Four 1.3 mm wires run down one side of an actuator's gearbox, and this part keeps them out of the gears. Positions are (y, z) in mm from the spindle axis, and x is height above the gearbox's front face.

They lie near y = −16, between the wall at −17.2 and a rib at −12.9. Their tops are at x = 5.4 for z below −7, then climb to x = 10.1 by z = 1, over a screw head, and turn inward to a plug at z = 15. A 22.4 wheel at (−4.5, −16.2) starts at x = 8, and a 26.1 wheel on the spindle axis at x = 12.5. Another screw head, 5.6 wide at (−10.8, −11), reaches x = 6.9. A cover screw's boss fills the corner beyond (−12, 12), and the top wall is at z = 17.7.

The guard can stand on the rib and an M3-tapped boss at (−10.5, −33.8), both x = 6, and on a steel plate, x = 4.5, at (−11.5, −1). The cover closes at x = 14 beyond y = −14.8 and above z = 15.1. Greased; 20,000 a year.

The lid has to pass under one wheel and still clear wires that climb over a screw head, so a flat strip will not do. I mould it in PA6-GF30 as a stepped plate 1.2 mm thick.

Its lower part lies on the rib and boss at x = 6 and ends 0.8 mm under the 22.4 mm wheel. From z = −7.2 it ramps up to an underside at x = 10.4, which clears the wires by 0.3 mm and the spindle's wheel by 0.9 mm. Where it rises past the 22.4 mm wheel, the outline is cut back to clear it.

One M3 screw holds the low end. At the high end a 1.2 × 6 mm leg stands on the steel plate and stops the hood from sinking onto the wires. A 1.8 mm post reaches to 0.1 mm below the cover, which keeps the hood's outer edge from lifting. That saves a second screw.

The hood's inner end, over the plug, needs a hold of its own: with the outer post alone, a push of about 1 N from the bent wires there twists the strip and lifts the hood's edge by about 1 mm, more than the 0.9 mm to the spindle's wheel. So a second 1.8 mm post, just as tall, stands at (0, 16.2), under the cover's top wall.

The model, in OpenSCAD:

```openscad
// Wire guard. Shuts the wires in, from the plug to below the 22.4 mm wheel. The program's X, Y and Z are the brief's y, z and x.

$fn = 96;

eps = 0.01;
DRAFT = 1;
MOULD_DRAFT = 0.7;
M3_CLOSE = 3.2;
MOTOR_DROP = 36;
FLOOR_X = 2.5;
SEAM_X = 14;
// the wires' lid: under the 22.4 mm wheel, and up over the screw head
GUARD = 1.2;
GUARD_X = 6;
HOOD_X = 10.4;
GUARD_RAMP = [-7.2, 0.4];
GUARD_SCREW_AT = [-10.5, -33.8];
GUARD_PLAN = [
    [-17.1, -29], [-13.7, -29], [-13.7, -37], [-7.3, -37], [-7.3, -30.6], [-11.8, -26],
    [-11.8, -14.5], [-13.9, -14.5], [-13.9, -7.6], [-10.6, -5], [-10.6, 3], [-3, 11],
    [4.5, 13], [4.5, 17.2], [-11.4, 17.2], [-11.4, 11.4], [-17.1, 11.4]
];
GUARD_CORNER = 0.8;
// on the steel plate; under the cover's side and top walls
GUARD_LEG = [1.2, 6];
GUARD_LEG_AT = [-11.5, -1];
GUARD_LEG_CORNER = 0.4;
GUARD_POST_D = 1.8;
GUARD_POSTS = [[-15.9, 3], [0, 16.2]];
PLATE = 2;


module plan() {
    r = GUARD_CORNER;
    // inner corners, then outer corners
    offset(r = -r) offset(delta = r)
        offset(r = r) offset(delta = -r)
            polygon(GUARD_PLAN);
}

// All that lies under the wire guard's stepped underside, raised by lift.
module under_guard(lift = 0) {
    reach = 2 * MOTOR_DROP;
    rotate([90, 0, 90])
        linear_extrude(height = 2 * reach, center = true)
            polygon([
                [-reach, 0], [reach, 0],
                [reach, HOOD_X + lift], [GUARD_RAMP[1], HOOD_X + lift],
                [GUARD_RAMP[0], GUARD_X + lift], [-reach, GUARD_X + lift]
            ]);
}

// The leg narrows by the mould's draft on its way down to the plate.
module leg() {
    z0 = FLOOR_X + PLATE;
    h = HOOD_X + GUARD - z0;
    r = GUARD_LEG_CORNER;
    translate([GUARD_LEG_AT[0], GUARD_LEG_AT[1], z0])
        hull()
            for (x = [-1, 1], y = [-1, 1])
                translate([x * (GUARD_LEG[0] / 2 - r), y * (GUARD_LEG[1] / 2 - r), 0])
                    cylinder(h = h, r1 = r - h * tan(MOULD_DRAFT), r2 = r);
}

// A drafted post, d wide at z0, its root sunk by eps.
module boss(d, z0, z1) {
    translate([0, 0, z0 - eps])
        cylinder(h = z1 - z0 + eps,
                 r1 = d / 2 + eps * tan(DRAFT),
                 r2 = d / 2 - (z1 - z0) * tan(DRAFT));
}

module bore(d, z0, z1) {
    translate([0, 0, z0 - eps])
        cylinder(h = z1 - z0 + 2 * eps, d = d);
}


difference() {
    union() {
        intersection() {
            union() {
                difference() {
                    translate([0, 0, GUARD_X - eps])
                        linear_extrude(height = SEAM_X - GUARD_X + eps)
                            plan();
                    under_guard();
                }
                leg();
            }
            under_guard(GUARD);
        }
        for (at = GUARD_POSTS)
            translate(at)
                boss(GUARD_POST_D, HOOD_X + GUARD, SEAM_X - 0.1);
    }
    translate(GUARD_SCREW_AT)
        bore(M3_CLOSE, GUARD_X, GUARD_X + GUARD);
}
```
